Nose, floor and tail of a small tracked robot's watertight hull, closed by two welded side walls. Datum: x from the centreline, y rearward, z up from the ground, in mm.

- Walls: 3 thick, outer faces at x ±172. Each has 30 long locating tabs, at y -240, -10 and 220 in the floor and z 170 in the tail.
- Lid, 336 × 520 and centred on y 4, gasketed, on plane z 261: M4 screws at x ±77, y -244 and 252.
- Tail panel, 308 × 96, gasketed on plane y 306, centred on z 170: M4 at x ±48 and ±144, 39 above and below centre. Its fittings need 260 × 54 clear.
- Equipment stands flat on z 82 from y -232 to 274. Gearboxes reach y -297 between z 129 and 210.
- It carries a 7 kg battery through 3 g bumps.
- The belly stays 70 above ground and slides over edges, at worst under the laden robot's whole 90 kg.
- Outdoors, -20 to 60 °C; 300 a year.

One strip can form nose, floor and tail, leaving weld seams only along the walls. I laser-cut it from 2 mm S235, which welds easily but needs paint on the finished hull against rust, and give it eight bends. No tool is needed for 300 a year.

The battery's 206 N in a bump is modest. The belly asks more: hung up on one stone, the laden robot presses on it with 90 × 9.81 = 883 N. A 2 mm floor gives way under a point load at about 2π × 235 × 2²/4 = 1,480 N, so it may dent but holds, and 2 mm is enough; the shell weighs about 5.4 kg, and 3 mm would add half as much again. The floor's underside is at z 80. The tail's facet rises at 54°. At a friction of 0.3 it asks for a push of tan(54° + 17°) = 2.9 times the load it lifts. With about 0.3 of the robot's weight on it, that is 0.87 of the weight, but the tracks, left with 0.7, grip with 0.7 at most, so it doesn't ride up either. The nose's rises at 74°, too steep to ride up where friction is above 0.29. Both ways, the tracks, which reach further than nose and tail, must lift the belly onto an edge; a stone more than 80 high between them has to be driven round.

Both ends finish in 30 mm inward flanges, which seat the lid's gasket and take clinched M4 nuts in 5.4 mm holes. The nuts are blind, or water would follow the screws into the hull. The tail has a 268 × 58 opening with eight more such holes. Eight edge notches, 30.3 mm long, receive the walls' tabs with 0.3 mm of play, so the walls set the shell's shape before welding.

The model, in build123d:

```python
"""Hull shell."""

from build123d import *

CLINCH_HOLE = {3: 4.2, 4: 5.4, 5: 6.4}
HULL_HALF, FLOOR_Z, HULL_TOP = 172, 80, 261
SHELL_T = 2
SIDE_T = 3
FLANGE_W = 30
DECK_Y, HULL_TOP_HALF = 4, 264
TOP_FRONT, TOP_REAR = DECK_Y - HULL_TOP_HALF, DECK_Y + HULL_TOP_HALF
NOSE_Y, TAIL_Y = -319, 306
NOSE = [(NOSE_Y, 208), (NOSE_Y, 149), (-299, FLOOR_Z)]
TAIL = [(280, FLOOR_Z), (TAIL_Y, 116), (TAIL_Y, 221)]
HULL_LINE = [(TOP_FRONT, HULL_TOP), *NOSE, *TAIL, (TOP_REAR, HULL_TOP)]
SHELL_LINE = [(TOP_FRONT + FLANGE_W, HULL_TOP), *HULL_LINE, (TOP_REAR - FLANGE_W, HULL_TOP)]
WALL_X = HULL_HALF - SIDE_T
TAB_L, TAB_PLAY = 30, 0.3  # tabs of the walls lie in notches of the shell
TABS = [((y, FLOOR_Z), 0) for y in (-240, -10, 220)] + [((TAIL_Y, 170), 90)]
DECK_END_HOLES = [(x, y) for y in (-248, 248) for x in (-77, 77)]
PANEL_Z = 170
PANEL_OPENING = (268, 58)
PANEL_HOLES = [(x, z) for z in (-39, 39) for x in (-144, -48, 48, 144)]


def outline(points, plane=Plane.XY):
    """A closed outline through (x, y) or (x, y, corner radius)."""
    with BuildSketch(plane) as sketch:
        with BuildLine():
            Polyline(*[p[:2] for p in points], close=True)
        make_face()
        for x, y, radius in (p for p in points if len(p) > 2):
            fillet(sketch.vertices().sort_by_distance((x, y, 0))[0], radius)
    return sketch.sketch


def beside(line, distance):
    """The line that runs at a distance to the left of this one."""
    ways = [(Vector(b) - Vector(a)).normalized() for a, b in zip(line, line[1:])]
    lefts = [Vector(-w.Y, w.X) for w in ways]
    moved = [Vector(p) + (a + b) * (distance / (1 + a.dot(b))) for p, a, b in zip(line, [lefts[0], *lefts], [*lefts, lefts[-1]])]
    return [(p.X, p.Y) for p in moved]


def folded(line, t, plane):
    """The section of a bent sheet that lies left of the line; inside radius t."""
    turns = [(Vector(b) - Vector(a)).cross(Vector(c) - Vector(b)).Z > 0 for a, b, c in zip(line, line[1:], line[2:])]
    other = beside(line, t)
    near = [line[0], *[(*p, 2 * t if left else t) for p, left in zip(line[1:], turns)], line[-1]]
    far = [other[0], *[(*p, t if left else 2 * t) for p, left in zip(other[1:], turns)], other[-1]]
    return outline(near + far[::-1], plane)


with BuildPart() as shell:
    extrude(folded(SHELL_LINE, SHELL_T, Plane.YZ), HULL_HALF, both=True)
    with Locations(*[(x, DECK_Y + y, HULL_TOP) for x, y in DECK_END_HOLES]):
        Hole(CLINCH_HOLE[4] / 2, SHELL_T)
    with BuildSketch(Plane.XZ.offset(-TAIL_Y)):
        with Locations((0, PANEL_Z)):
            RectangleRounded(*PANEL_OPENING, 6)
            with Locations(*PANEL_HOLES):
                Circle(CLINCH_HOLE[4] / 2)
    extrude(amount=SHELL_T, mode=Mode.SUBTRACT)
    with BuildSketch(Plane.YZ.offset(WALL_X), Plane.YZ.offset(-HULL_HALF)):
        with Locations(*[Location(at, turn) for at, turn in TABS]):
            Rectangle(TAB_L + TAB_PLAY, 4 * SHELL_T)
    extrude(amount=SIDE_T, mode=Mode.SUBTRACT)

result = shell.part
```
